A rod guide on a drain camera has a sensor chamber in one side that must be closed against rain and hose water, yet opened for repair. With x and y measured from the middle of the guide's flat 79 × 77 mm face, a 2 mm O-ring lies in a groove 1.5 mm deep whose outer edge measures 54 × 47 mm about (7.5, 1), and 4.5 mm holes for the long screws that hold the guide together are at x ±30, y ±29. The sensor's lead comes in at (−5.5, 11) through an M12 × 1.5 cable gland, for whose 15 mm nut there is room in the chamber; 400 a year.

Closing a flat chamber takes a flat plate, so this is cut by laser from 3 mm 5052 sheet and tumbled to take off the sharp edges. No milling is needed, since the O-ring's groove is in the guide.

The plate measures 76 × 74 mm with 11 mm corners. It covers the groove all round and stays 1.5 mm inside the edge of the guide's flat face. Pulled down metal to metal, it squeezes the 2 mm ring into 1.5 mm, which is 25%.

Four 4.5 mm holes let the guide's own long screws hold the cover too, so it needs no fasteners of its own.

The gland passes through a plain 12.2 mm hole. A thread of 1.5 mm pitch would have only two turns in 3 mm of sheet, so the gland is held by its nut in the chamber. Nut and plain hole alone don't keep water out: the hole leaves 0.1 mm all round the thread. A rubber sealing washer, 12 × 15 × 1 mm, therefore goes between the gland's collar and the plate, and the nut pulls it tight. Washer, plate and the 2.8 mm nut take up 6.8 mm of the gland's 8 mm thread.

The part in FreeCAD (millimetres):

```python
"""Guide cover."""

import FreeCAD as App
import Part
from FreeCAD import Vector

CLEAR = {1.6: 1.8, 2: 2.4, 3: 3.4, 4: 4.5, 5: 5.5, 6: 6.6, 8: 9}  # clearance holes


def four(x, y, about=(0, 0)):
    return [(about[0] + i * x, about[1] + j * y) for i, j in ((-1, -1), (1, -1), (1, 1), (-1, 1))]


GUIDE_COVER_T = 3
GUIDE_COVER = (76, 74, 11)
GUIDE_SCREWS = four(30, 29)
GLAND_AT = (-5.5, 11)
GLAND_HOLE = 12.2  # plain; a rubber washer 12 x 15 x 1 under the gland's collar seals it

width, height, radius = GUIDE_COVER
cover = Part.makeBox(width, height, GUIDE_COVER_T, Vector(-width / 2, -height / 2, 0))
corners = [e for e in cover.Edges if e.BoundBox.ZLength > GUIDE_COVER_T / 2]
cover = cover.makeFillet(radius, corners)

holes = [Part.makeCylinder(CLEAR[4] / 2, GUIDE_COVER_T + 2, Vector(x, y, -1)) for x, y in GUIDE_SCREWS]
holes.append(Part.makeCylinder(GLAND_HOLE / 2, GUIDE_COVER_T + 2, Vector(*GLAND_AT, -1)))
cover = cover.cut(holes)

result = cover
Part.show(result)
```
